Background: third reduction in the gearbox of a small kit robot, loose on a 2 mm steel shaft. 40,000 a year are needed.

All distances run leftward from the motor's axis.
- Input from a 14-tooth pinion at 7.3 to 10.65 on a parallel shaft 12.5 mm away; reduction 36 to 14.
- Output to a 36-tooth wheel at 10.7 to 12.7 on that same shaft; reduction 36 to 14.
- Module 0.5, 20°. Pinions have a profile shift of +0.3, wheels -0.3.
- The gear before it on its own shaft ends at 7.95 in a toothed pinion 8.3 mm across, turns 6.6 times as fast and may press against this one.
- The frame's cheek is at 14.4.
- At stall it passes on 34 mN m.

Space along the shaft is 6.45 mm, and the gear takes 6.35 of it: a 36-tooth wheel 2 mm wide, a 14-tooth pinion 3 mm long and a short hub 5.3 mm across that reaches toward the cheek. The pinion spans 10 to 13, so it covers the output wheel on both sides.

At stall the pinion pushes with 34 / 3.5 = 9.7 N. Over 2 mm of shared face that is about 28 MPa at the tooth root, which acetal carries. It also runs on the steel shaft in a plain 2.1 bore.

The fast neighbour could rub on this gear with its whole toothed end. I sink a dish 0.6 deep and 10 mm across into the wheel's face and leave only a ring 3.5 mm across round the bore. Contact stays at a small radius, where it costs least torque. The mould's gate also goes into the dish, so its stub touches nothing.

The model, in CadQuery:

```python
"""Green gear. z runs leftward from the wheel's right face, which lies 8 mm from the motor's axis."""

from math import acos, cos, degrees, pi, radians, sin, tan
import cadquery as cq

FRAME_T = 0.6
CHEEK_W = 30
MODULE = 0.5
PRESSURE_ANGLE, SHIFT, BACKLASH = 20, 0.3, 0.08
PINION_TEETH = 14
WHEEL_TEETH = 36
GEAR_W = 2
CROWN_ROOT = 3.35
CROWN_DISC = 1.25
HUB_D = 5.3
HUB_DRAFT = 0.5
GEAR_GAP = 0.05
WHEEL_GAP = 0.7
PINION_W = 3
CHEEK_INSIDE = CHEEK_W / 2 - FRAME_T
LEFT_END = CHEEK_INSIDE - GEAR_GAP
FACE_AT = CROWN_ROOT  # each wheel's right face, leftward from the motor's axis
GREEN_AT = FACE_AT + CROWN_DISC + WHEEL_GAP + GEAR_W + WHEEL_GAP
THRUST_W, GEAR_DISH_R, GEAR_DISH = 0.7, 5, 0.6  # a ring bears on the next gear, and a dish clears its teeth and its gate
LEAD_IN = 0.3
COUNTER_BORE = 2.1


def polar(radius, angle):
    return radius * cos(radians(angle)), radius * sin(radians(angle))


def turned(points):
    """Something round, from the (radius, z) points of its section."""
    return cq.Workplane("XZ").polyline(points).close().revolve(360, (0, 0, 0), (0, 1, 0))


def half_tooth(teeth, shift, radius):
    """Half the angle that an involute tooth takes up at a radius, in degrees."""
    pressure = radians(PRESSURE_ANGLE)
    here = acos(min(MODULE * teeth / 2 * cos(pressure) / radius, 1))
    thickness = MODULE * (pi / 2 + 2 * shift * tan(pressure)) - BACKLASH / 2
    return degrees(thickness / (MODULE * teeth) + tan(pressure) - pressure - tan(here) + here)


def spur(teeth, shift, width, z=0):
    """Involute teeth with round roots. A wheel has a tooth on the x axis and a pinion a gap, so that they mesh as they stand."""
    pitch_r, step = MODULE * teeth / 2, 360 / teeth
    base, tip, root = pitch_r * cos(radians(PRESSURE_ANGLE)), pitch_r + MODULE * (1 + shift), pitch_r - MODULE * (1.25 - shift)
    flank = [(r, half_tooth(teeth, shift, r)) for r in (base, (2 * base + tip) / 3, tip)]
    first = 0 if teeth == WHEEL_TEETH else step / 2
    gear = cq.Workplane("XY", origin=(0, 0, z)).moveTo(*polar(base, first - flank[0][1]))
    for k in range(teeth):
        at = first + step * k
        rise, fall = ([polar(r, at + way * half) for r, half in flank] for way in (-1, 1))
        gear = (
            gear.threePointArc(rise[1], rise[2])
            .lineTo(*fall[2])
            .threePointArc(fall[1], fall[0])
            .threePointArc(polar(root, at + step / 2), polar(base, at + step - flank[0][1]))
        )
    return gear.close().extrude(width)


def hub(d, root, end):
    """A hub that tapers from its root to its end."""
    return turned([(0, root), (d / 2, root), (d / 2 - abs(end - root) * tan(radians(HUB_DRAFT)), end), (0, end)])


def bore(d, low, high):
    """A bore with a lead-in at each end."""
    return turned([
        (0, low), (d / 2 + LEAD_IN, low), (d / 2, low + LEAD_IN),
        (d / 2, high - LEAD_IN), (d / 2 + LEAD_IN, high), (0, high),
    ])


def dish(bore_d):
    inner = bore_d / 2 + THRUST_W
    return turned([(inner, 0), (GEAR_DISH_R, 0), (GEAR_DISH_R - GEAR_DISH, GEAR_DISH), (inner + GEAR_DISH / 4, GEAR_DISH)])


shoulder, high = GEAR_W + PINION_W, LEFT_END - GREEN_AT
result = (
    spur(WHEEL_TEETH, -SHIFT, GEAR_W)
    .union(spur(PINION_TEETH, SHIFT, PINION_W, GEAR_W))
    .union(hub(HUB_D, shoulder, high))
    .cut(dish(COUNTER_BORE))
    .cut(bore(COUNTER_BORE, 0, high))
)
```
